A simulator's plastic body shell has two forward arms, and each arm's floor rests on one of these parts, 60 a year, which hangs from the steel frame by a short post 42 mm long and 12 wide. From the post's centre the shell has M5 threads 37 mm to either side along the post's length, and each screw clamps a sleeve, 8 mm across and 8 mm long, and a 30 mm washer faced with 3 mm of sponge, which move with the shell as it swells, up to 4 mm any way. Each arm brings about 100 N when the ride shakes it, in halls whose humidity varies; the part lies outside the shell, under its floor.

The shell must be held down yet free to creep, so the hole size comes first. An 8 mm sleeve that wanders 4 mm each way needs a 16 mm hole. With the washer pushed fully over, 15 - 8 - 4 = 3 mm of it still bears on the plate.

The outline follows from the washers. They reach 37 + 15 = 52 mm from the middle, which makes the plate 104 mm long, and 32 mm of width covers their diameter. Corners of 12 mm keep the ends close to the washers' own shape.

I cut it from 6 mm S355 by laser, a steel that welds readily to the post. Between the post's end and a screw lie only 16 mm, so 50 N bends it with 800 N mm, about 4 N/mm². The thickness is there to stay flat in welding rather than for strength. It is also tied to the sleeve: 8 - 6 = 2 mm are left under the plate, into which the washer's 3 mm of sponge is squeezed, so that the shell is held down but not pinched.

The part in FreeCAD (millimetres):

```python
"""Saddle."""

import FreeCAD as App
import Part
from FreeCAD import Vector

UP = Vector(0, 0, 1)
SIDES = (1, -1)

BELLY_T = 6
SADDLE = (104, 32, BELLY_T)
SADDLE_SCREW_X = 37
BODY_SLEEVE_D = 8
BODY_FLOAT = 4
BODY_HOLE_D = BODY_SLEEVE_D + 2 * BODY_FLOAT


def plate(w, h, thickness, r):
    box = Part.makeBox(w, h, thickness, Vector(-w / 2, -h / 2, 0))
    corners = [e for e in box.Edges if e.BoundBox.ZLength > thickness / 2]
    return box.makeFillet(r, corners)


SADDLE_HOLES = [
    Part.makeCylinder(BODY_HOLE_D / 2, SADDLE[2], Vector(s * SADDLE_SCREW_X, 0, 0), UP)
    for s in SIDES
]

result = plate(*SADDLE, 12).cut(SADDLE_HOLES)
Part.show(result)
```
